A service opening in the folder's rear wall leads to a running chain and gears. We need a cover that keeps fingers and grinding dust out and comes off only with a tool, when the drive is greased.

Take the opening's centre as datum. The opening is 120 mm wide and 400 mm high, with 30 mm corner radii, in a flat upright wall. Six M6 threads surround it, at 70 mm to either side and at heights of -200, 0 and +200 mm.

On the wall's face there is room for 123 mm to one side and 100 mm to the other, where the housing's side cover begins. Upward, a lifting lug starts at 228 mm. The cover carries no load but its own weight. Quantity: 60 a year, one for each machine.

Nothing loads this cover and the wall behind it is flat, so a flat sheet is enough: 2 mm DC01, laser cut and powder coated, with no folds.

It measures 160 x 440 mm and so laps the opening by 20 mm all round. That takes the sheet past the screws, which stand 10 mm outside the opening's long sides, and leaves 8 mm below the lifting lug. The corners are rounded to 8 mm.

The six screws are never more than 200 mm apart along the edge and draw the sheet against the wall. Their holes are 6.6 mm, which gives each M6 screw 0.3 mm of play all round for the wall's threads.

The cover weighs 0.16 x 0.44 x 0.002 x 7850 = 1.1 kg, so the fitter can hold it with one hand while he drives the screws with the other.

CAD program (CadQuery, mm):

```python
"""Hatch cover."""

import cadquery as cq

SIDES = (-1, 1)  # left, right
CLEARANCE = {3: 3.4, 4: 4.5, 5: 5.5, 6: 6.6, 8: 9, 10: 11, 12: 13.5, 16: 17.5, 20: 22}
SHEET_T = 2
HATCH_W = 120
HATCH_H = 400
HATCH_LAP = 20
HATCH_SCREWS = [(s * (HATCH_W + HATCH_LAP) / 2, k * HATCH_H / 2) for s in SIDES for k in (-1, 0, 1)]


result = (
    cq.Workplane("XZ")
    .rect(HATCH_W + 2 * HATCH_LAP, HATCH_H + 2 * HATCH_LAP)
    .extrude(-SHEET_T)
    .edges("|Y")
    .fillet(8)
    .pushPoints(HATCH_SCREWS)
    .circle(CLEARANCE[6] / 2)
    .cutBlind(-SHEET_T)
)
```
